Port half of the removable upper fairing of a flooded underwater vehicle. Datum: centre plane, the floor that the vehicle stands on; x to port, y aft, z up; the bow is toward -y.

- Joins its starboard twin at x = 0; the lower fairing ends just under z = 130, and at z = 62 ahead of y = -186.
- Upright thruster: 97 mm duct, axis at (105, -74), top at z = 148, blowing upward.
- A leg stands at z = 220 over a support at 182, with M4 screws at (79.9, -181.7) and (70.4, -190.5). A handle stands at z = 210 over a support at 196, with M4 screws at (57, -27) and (57, -1). Both are clamped through this part.
- Also held down by an M4 screw on a support at (110, -6, 172).
- A 20 mm thick arm to the bow thruster passes out through the side near (107, -172), up to z = 140. Thruster cables pass out at the seam near (137, -140) and (68, 92).
- At the bow a 108 mm housing looks out, its axis at x = 0, z = 125. The tether's lead is tied on top at (40, 30, 216).
- Carries a camera stand at z = 224, M4 at (30, -186) and (30, -151), and a lamp at z = 204, M3 at (92.5, -187) and (92.5, -158). The whole camera with its stand and shroud, 1.8 kg, jolts at 2 g.
- No air may stay trapped.
- Visible, in sun and salt; 30 a year.

Leg and handle loads only pass through here, so they get solid pads: 38 mm high under the leg, 14 mm under the handle. The long screws then clamp plastic columns and not the skin.

The rest is a 2.5 mm ASA skin, printed standing on its stern, then filled, sanded and lacquered after bonding to its twin.

The camera with its stand and shroud brings about 35 N in a jolt. Its two M4 inserts sit in 14 mm bosses, and a 10 mm wide rib under the crown ties them to the leg's pad. The lamp's M3 inserts have bosses of their own.

Round the thruster the skin turns down into a well with a 7 mm rounded lip. The well ends at the duct's top, where the duct carries it on. A slot in its wall passes the lamp's plug.

Four 5 mm holes near the centre plane, ahead of and behind the rib, let air out of the crown. A flange with three 3 mm dowels aligns the joint.

CAD program (build123d, mm):

```python
"""Upper port shell."""

import functools
import math
from build123d import *

X, Y, Z = Vector(1, 0, 0), Vector(0, 1, 0), Vector(0, 0, 1)
SIDES = (1, -1)
CLEAR = {2.2: 2.5, 2.5: 2.9, 2.9: 3.3, 3: 3.4, 4: 4.5, 5: 5.5}  # clearance holes, ISO 273
INSERT_L = {3: 6, 4: 8, 5: 10, 8: 10}
DUCT_L = 52
THRUST_Z, TOE = 134, 35
BOW_AT, STERN_AT = (181, -187), (114, 139)
WELL_X, WELL_Y, WELL_Z, WELL_R = 105, -74, 96, 48.5
MORTISE_Z = 30
ARM_T = 20
HULL = [
    (-255, 177, (20, 174), (37, 165), (46, 153), (50, 133), (50, 92), (46, 68), (30, 57), 55),
    (-248, 187, (27, 184), (50, 172), (61, 157), (65, 134), (64, 90), (57, 64), (36, 53), 51),
    (-237, 198, (35, 194), (62, 180), (74, 161), (78, 135), (77, 89), (68, 61), (40, 50), 48),
    (-222, 208, (44, 204), (72, 187), (84, 164), (89, 135), (88, 88), (79, 57), (43, 45), 43),
    (-203, 215, (52, 211), (79, 194), (91, 167), (96, 135), (95, 86), (83, 52), (44, 37), 34),
    (-180, 219, (57, 216), (84, 198), (94, 169), (101, 137), (98, 86), (84, 48), (44, 23), 19),
    (-156, 222, (59, 219), (87, 198), (101, 167), (119, 139), (107, 88), (84, 46), (43, 13), 7),
    (-131, 222, (60, 219), (91, 195), (120, 166), (147, 141), (124, 91), (88, 46), (42, 10), 4),
    (-103, 221, (60, 217), (100, 194), (141, 168), (165, 142), (139, 93), (94, 46), (42, 10), 4),
    (-72, 219, (60, 214), (108, 194), (149, 170), (169, 142), (143, 93), (96, 46), (42, 10), 4),
    (-38, 214, (58, 209), (107, 192), (144, 170), (162, 142), (140, 92), (95, 46), (42, 10), 4),
    (-3, 209, (54, 204), (99, 190), (132, 169), (148, 142), (131, 90), (91, 45), (42, 10), 4),
    (30, 201, (48, 197), (86, 185), (113, 166), (126, 141), (114, 88), (82, 44), (40, 10), 4),
    (58, 192, (40, 189), (71, 180), (92, 163), (102, 139), (94, 88), (70, 44), (36, 12), 6),
    (81, 182, (33, 180), (57, 173), (72, 159), (78, 136), (75, 88), (58, 45), (30, 16), 10),
    (100, 173, (26, 171), (45, 166), (56, 155), (60, 134), (59, 90), (48, 48), (25, 21), 15)]
SHELL_WALL = 2.5
SEAM_Z = 130
CHEEK_Y = -186
WELL_LIP = 7
JOINT_W, JOINT_T, DOWEL_D, DOWEL_L, DOWEL_PLAY, DOWEL_BOSS = 6, 2.4, 3, 12, 0.2, 8  # on each half of the joint at the centre plane
DOWELS = {"Upper": [(0, -189, 209), (0, 8, 201), (0, 88, 173)], "Lower": [(0, -232, 52), (0, -192, 33), (0, 80, 15)]}
AIR_VENT_D, AIR_VENT_X, AIR_VENT_Y = 5, 6.5, (-199, -166, -140, -112)  # in the crown under the camera, on both sides of the joint and of the deck rib
MOUTH_W, MOUTH_TOP, MOUTH_CORNER_Z, MOUTH_EDGE_Y = 90, 172, 142, -217
FLANK_WINDOW, FLANK_FACING = [(99, -9, 190, 3), (146, -31, 166, 2), (130, 12, 164, 14), (104, 31, 174, 2)], (6, 3, 7)  # x, y, z, corner radius
CHEEK_RIB_X, CHEEK_RIB_Y, CHEEK_RIB_Z = 87, (-201, -197), (82, 165)
CHEEK_NIB_X, CHEEK_NIB_Y, CHEEK_NIB_Z = 80, (-216, -210), (89, 94)
DECK_RIB_X, DECK_RIB_Y, DECK_RIB_Z, DECK_BOSS_L = 70, (-194, -184), 203, 12  # from the camera's bosses to the legs' pads
HATCH_W, HATCH_Y = 52, (18, 76)
LAMP_TIES = [((42, -80, 204), (0, 1, 0)), ((25, -2, 198), (-2, 3, 0))]  # face and direction of the bridges under the deck that carry a lamp's lead
DECK_TIE, DECK_TIE_WAY = (40, 30, 216), Vector(0, 1, -1).normalized()  # posts on the afterdeck, for the leads of zoom camera and tether
LAMP_WAY_Z, LAMP_WAY_TURN, LAMP_WAY = 196, 140, (20, 13)  # a lamp's plug and cable pass through the wall of the well
TAB_X, TAB_Y, TAB_Z, TAB_T = 110, -6, 172, 4
DECK_Z, DECK_SCREWS = 224, [(s * 30, y) for s in SIDES for y in (-186, -151)]
PLATE_Z, PLATE_T = 62, 8
FLOOR = PLATE_Z + PLATE_T
REAR_CRADLE_Y = -14
FRONT_YOKE_TOP = 182
REAR_YOKE_TOP = 196
LAMP_FOOT_X = 92.5
LAMP_FOOT_Y = (-187, -158)
LAMP_FOOT_Z = 204
FRAME_Z = 302
HORN_BOLT = (175, -93)
LEG_TURN = 43
LEG_T = 4
LEG_FOOT_Z = 220
LEG_HOLES = ((0, 5), (25, 4), (130, 4), (143, 4))
HANDLE_X = 57
HANDLE_W = 20
HANDLE_Z = 210
HANDLE_SCREW_Y = (-27, -1)


def seat(at, way=Z, x=None):
    """A place whose z points along way."""
    return Plane(origin=at, z_dir=way, x_dir=x).location


def polar(r, angle, z=0):
    return Vector(r * math.cos(math.radians(angle)), r * math.sin(math.radians(angle)), z)


def across(y):
    """The plane of (x, z) outlines at y; it faces the bow."""
    return Plane.XZ.offset(-y)


def both(half):
    """A half outline and its mirror image."""
    return [*half, *((-x, *rest) for x, *rest in half[::-1])]


def sided(side, at):
    """A point or direction of the port side, on either side."""
    x, y, z = at
    return Vector(side * x, y, z)


def outline(corners):
    """A face from corners (x, y) or (x, y, radius)."""
    runs = []
    for before, corner, after in zip(corners[-1:] + corners[:-1], corners, corners[1:] + corners[:1]):
        p = Vector(*corner[:2])
        if len(corner) == 2:
            runs.append([p])
            continue
        a, b = ((Vector(*q[:2]) - p).normalized() for q in (before, after))
        half, r = math.acos(a.dot(b)) / 2, corner[2]
        runs.append([p + a * (r / math.tan(half)), p + (a + b).normalized() * (r / math.sin(half) - r), p + b * (r / math.tan(half))])
    edges = []
    for run, following in zip(runs, runs[1:] + runs[:1]):
        edges += [Edge.make_three_point_arc(*run)] if len(run) == 3 else []
        edges.append(Edge.make_line(run[-1], following[0]))
    return Face(Wire(edges))


def prism(plane, corners, length, mode=Mode.ADD):
    extrude(plane * outline(list(corners)), amount=length, dir=plane.z_dir, mode=mode)


def block(xs, ys, zs, mode=Mode.ADD):
    with Locations(tuple(sum(span) / 2 for span in (xs, ys, zs))):
        Box(*(abs(b - a) for a, b in (xs, ys, zs)), mode=mode)


def bosses(spots, way, d, length, mode=Mode.ADD):
    with Locations(*(seat(at, way) for at in spots)):
        Cylinder(d / 2, length, align=(Align.CENTER, Align.CENTER, Align.MIN), mode=mode)


def holes(spots, way, d, depth):
    bosses(spots, way, d, depth, Mode.SUBTRACT)


def insert_holes(spots, way, size):
    holes(spots, way, size + 1, INSERT_L[size] + 2)


def tie_bridge(at, facing, height, along=Y):
    """A post with a slot for a cable tie; the cable lies on its face at."""
    with Locations(seat(at, -facing, along)):
        Box(10, 5, height, align=(Align.CENTER, Align.CENTER, Align.MIN))
        with Locations((0, 0, 3.2)):
            Box(4.5, 5, 2.4, mode=Mode.SUBTRACT)


def lead_ins(spots, way, d, size=0.5, angle=45):
    with Locations(*(seat(at, way) for at in spots)):
        Cone(d / 2 + size, d / 2 - 0.1, (size + 0.1) / math.tan(math.radians(angle)), align=(Align.CENTER, Align.CENTER, Align.MIN), mode=Mode.SUBTRACT)


def corner_place(side, end):
    """A corner thruster's frame; end is -1 at the bow and 1 at the stern."""
    x, y = BOW_AT if end < 0 else STERN_AT
    way = polar(1, 90 + TOE)
    return seat((side * x, y, THRUST_Z), (side * way.X, end * way.Y, 0), Z)


def arm_place(side, end):
    at, inboard = (corner_place(side, end) * Pos(0, 0, MORTISE_Z)).position, polar(-1, TOE)
    return seat((at.X, at.Y, FLOOR), Z, (side * inboard.X, end * inboard.Y, 0))


@functools.cache
def hull(inset=0.0):
    """The smooth body through the stations, or the same a wall further in."""
    rings = [[Vector(0, y, keel), *(Vector(x, y, z) for x, z in side[::-1]), Vector(0, y, crown), *(Vector(-x, y, z) for x, z in side)] for y, crown, *side, keel in HULL]
    sections, last = [], len(rings) - 1
    for k, ring in enumerate(rings):
        fore, aft, points = rings[max(k - 1, 0)], rings[min(k + 1, last)], []
        for i, p in enumerate(ring):
            normal = (ring[(i + 1) % len(ring)] - ring[i - 1]).cross(aft[i] - fore[i]).normalized()
            flat = Vector(normal.X, 0, normal.Z)
            points.append(p + flat * (inset / flat.length ** 2) + Y * (0.1 * inset * ((k == last) - (k == 0))))
        sections.append(Wire([Edge.make_spline(points, periodic=True, parameters=list(range(len(points) + 1)))]))
    return Solid.make_loft(sections)


def hull_with_wells(inset):
    with BuildPart() as body:
        add(hull(inset))
        with Locations(*(seat((s * WELL_X, WELL_Y, SEAM_Z), Z, X * s) for s in SIDES)):
            Cylinder(WELL_R + inset, 300, mode=Mode.SUBTRACT)
        lips = [e for f in body.faces().filter_by(GeomType.CYLINDER) for e in f.edges() if e.geom_type != GeomType.LINE and e.center().Z > SEAM_Z + 15]
        fillet(lips, WELL_LIP - inset)
    return body.part


@functools.cache
def skin():
    return hull_with_wells(0) - hull_with_wells(SHELL_WALL)


def joint_flange(level):
    """Runs inside the crown or the keel, with a boss for each dowel."""
    column, inward = (1, -1) if level == "Upper" else (-1, 1)
    with BuildPart() as flange:
        with BuildSketch(Plane.YZ):
            with BuildLine():
                root = Spline([(station[0], station[column] + inward * SHELL_WALL / 2) for station in HULL])
                edge = Spline([(station[0], station[column] + inward * JOINT_W) for station in HULL])
                Line(root @ 0, edge @ 0)
                Line(root @ 1, edge @ 1)
            make_face()
        extrude(amount=JOINT_T, both=True)
        block((-DOWEL_L, DOWEL_L), (HULL[0][0] + 2, HULL[-1][0] - 2), (0, DECK_Z), Mode.INTERSECT)
        bosses([Vector(at) - X * DOWEL_BOSS for at in DOWELS[level]], X, DOWEL_BOSS, 2 * DOWEL_BOSS)
    return flange.part


def seam_notches():
    """Where the bow arms and the thrusters' leads pass between the two shells."""
    for s in SIDES:
        prism(Plane(arm_place(s, -1) * across(ARM_T / 2 + 1).location), [(55, 12), (100, 12), (100, 80), (55, 80)], ARM_T + 2, Mode.SUBTRACT)
        prism(Plane.YZ.offset(s * 146 - 30), [(-149, 122, 5), (-129, 122, 5), (-129, 147, 5), (-149, 147, 5)], 60, Mode.SUBTRACT)
        prism(Plane.YZ.offset(s * 70 - 25), [(78, 118, 5), (110, 118), (110, 150), (78, 150, 5)], 50, Mode.SUBTRACT)


def leg_place(side):
    way = polar(-1, LEG_TURN)
    return seat((side * HORN_BOLT[0], HORN_BOLT[1], FRAME_Z - LEG_T), Z, (side * way.X, way.Y, 0))


def leg_screws(z):
    spots = [(leg_place(s) * Pos(run, 0, 0)).position for s in SIDES for run, _ in LEG_HOLES[2:]]
    return [(p.X, p.Y, z) for p in spots]


def handle_screws(z):
    return [(s * HANDLE_X, y, z) for s in SIDES for y in HANDLE_SCREW_Y]


def lamp_screws(z, sides=SIDES):
    return [(s * LAMP_FOOT_X, y, z) for s in sides for y in LAMP_FOOT_Y]


@functools.cache
def upper_shell():
    with BuildPart() as nibs:
        for s in SIDES:
            block((s * CHEEK_NIB_X, s * WELL_X), CHEEK_NIB_Y, CHEEK_NIB_Z)
        add(hull(SHELL_WALL / 2), mode=Mode.INTERSECT)
    with BuildPart() as ribs:
        for s in SIDES:
            block((s * CHEEK_RIB_X, s * WELL_X), CHEEK_RIB_Y, CHEEK_RIB_Z)
        block((-DECK_RIB_X, DECK_RIB_X), DECK_RIB_Y, (DECK_RIB_Z, DECK_Z))
        for (x, fore), (_, aft) in (DECK_SCREWS[:2], DECK_SCREWS[2:]):
            block((x - 5, x + 5), (fore, aft), (DECK_Z - DECK_BOSS_L, DECK_Z))
        for s in SIDES:
            for at, along in LAMP_TIES:
                tie_bridge(sided(s, at), -Z, DECK_Z - at[2], sided(s, along))
        add(hull(SHELL_WALL / 2), mode=Mode.INTERSECT)
    with BuildPart() as shell:
        add(skin())
        add(ribs.part)
        add(joint_flange("Upper"))
        prism(Plane.YZ.offset(-200), [(-300, MOUTH_CORNER_Z + 4), (MOUTH_EDGE_Y, MOUTH_CORNER_Z + 4, 6), (MOUTH_EDGE_Y, FLOOR), (CHEEK_Y, FLOOR), (CHEEK_Y, SEAM_Z),
                                      (150, SEAM_Z), (150, 300), (-300, 300)], 400, Mode.INTERSECT)
        with BuildSketch(across(-203)) as mouth:
            with BuildLine():
                Polyline((-MOUTH_W, MOUTH_CORNER_Z), (-MOUTH_W + 3, PLATE_Z), (MOUTH_W - 3, PLATE_Z), (MOUTH_W, MOUTH_CORNER_Z))
                ThreePointArc((MOUTH_W, MOUTH_CORNER_Z), (0, MOUTH_TOP), (-MOUTH_W, MOUTH_CORNER_Z))
            make_face()
            fillet(mouth.vertices().group_by(Axis.Y)[-1], 10)
        extrude(amount=70, mode=Mode.SUBTRACT)
        holes([(s * WELL_X, WELL_Y, WELL_Z) for s in SIDES], Z, 2 * (WELL_R + SHELL_WALL + 1), DUCT_L)  # the ducts carry the wells on
        seam_notches()
        holes([(s * AIR_VENT_X, y, DECK_Z) for s in SIDES for y in AIR_VENT_Y], -Z, AIR_VENT_D, DECK_Z - DECK_RIB_Z)
        add(nibs.part)
        for s in SIDES:
            flank = Plane(origin=(s * TAB_X, TAB_Y, TAB_Z), z_dir=(s * FLANK_FACING[0], *FLANK_FACING[1:]))
            prism(flank, [(*tuple(flank.to_local_coords(Vector(s * x, y, z)))[:2], r) for x, y, z, r in FLANK_WINDOW], 30, Mode.SUBTRACT)
            way = polar(1, 90 + s * LAMP_WAY_TURN)
            with BuildSketch(Plane(origin=Vector(s * WELL_X, WELL_Y, LAMP_WAY_Z), x_dir=Z.cross(way), z_dir=way)):
                SlotOverall(*LAMP_WAY)
            extrude(amount=WELL_R + 2 * SHELL_WALL, mode=Mode.SUBTRACT)
            prism(Plane.XY.offset(TAB_Z), [(s * TAB_X - 8, WELL_Y + WELL_R + 0.5), (s * TAB_X + 8, WELL_Y + WELL_R + 0.5), (s * TAB_X + 7, TAB_Y + 7, 5), (s * TAB_X - 7, TAB_Y + 7, 5)], TAB_T)
        prism(Plane.XY.offset(160), both([(HATCH_W / 2, HATCH_Y[0], 10), (HATCH_W / 2, HATCH_Y[1], 10)]), 60, Mode.SUBTRACT)
        for s in SIDES:
            x, y, z = sided(s, DECK_TIE)
            prism(Plane.YZ.offset(x - 2.5), [(y - 7.5, z - 1), (y - 1, z - 7.5), (y - 1, z - 18.5), (y - 16, z - 15)], 5)
            tie_bridge((x, y, z), X.cross(DECK_TIE_WAY), 7, DECK_TIE_WAY)
        # pads for the legs, the handle, the lamps and the camera
        with BuildSketch(Plane.XY.offset(FRONT_YOKE_TOP)):
            for outer, inner in (leg_screws(0)[:2], leg_screws(0)[2:]):
                SlotCenterPoint((Vector(outer) + inner) / 2, outer, 15)
        extrude(amount=LEG_FOOT_Z - FRONT_YOKE_TOP)
        with BuildSketch(Plane.XY.offset(REAR_YOKE_TOP)):
            with Locations(*((s * HANDLE_X, REAR_CRADLE_Y) for s in SIDES)):
                RectangleRounded(HANDLE_W + 2, 40, 6)
        extrude(amount=HANDLE_Z - REAR_YOKE_TOP)
        bosses(lamp_screws(LAMP_FOOT_Z), -Z, 9, 26)
        bosses([(x, y, DECK_Z) for x, y in DECK_SCREWS], -Z, 14, DECK_BOSS_L)
        holes(leg_screws(LEG_FOOT_Z) + handle_screws(HANDLE_Z + 5), -Z, CLEAR[4], LEG_FOOT_Z - FRONT_YOKE_TOP)
        holes([(s * TAB_X, TAB_Y, TAB_Z) for s in SIDES], Z, CLEAR[4], TAB_T)
        insert_holes(lamp_screws(LAMP_FOOT_Z), -Z, 3)
        insert_holes([(x, y, DECK_Z) for x, y in DECK_SCREWS], -Z, 4)
    return shell.part


whole = upper_shell()
dowels = DOWELS["Upper"]
side = 1

with BuildPart() as half:
    add(whole)
    split(bisect_by=Plane.YZ, keep=Keep.TOP if side > 0 else Keep.BOTTOM)
    holes(dowels, X * side, DOWEL_D + DOWEL_PLAY, DOWEL_L / 2 + 0.4)
    lead_ins(dowels, X * side, DOWEL_D + DOWEL_PLAY)

result = half.part
```
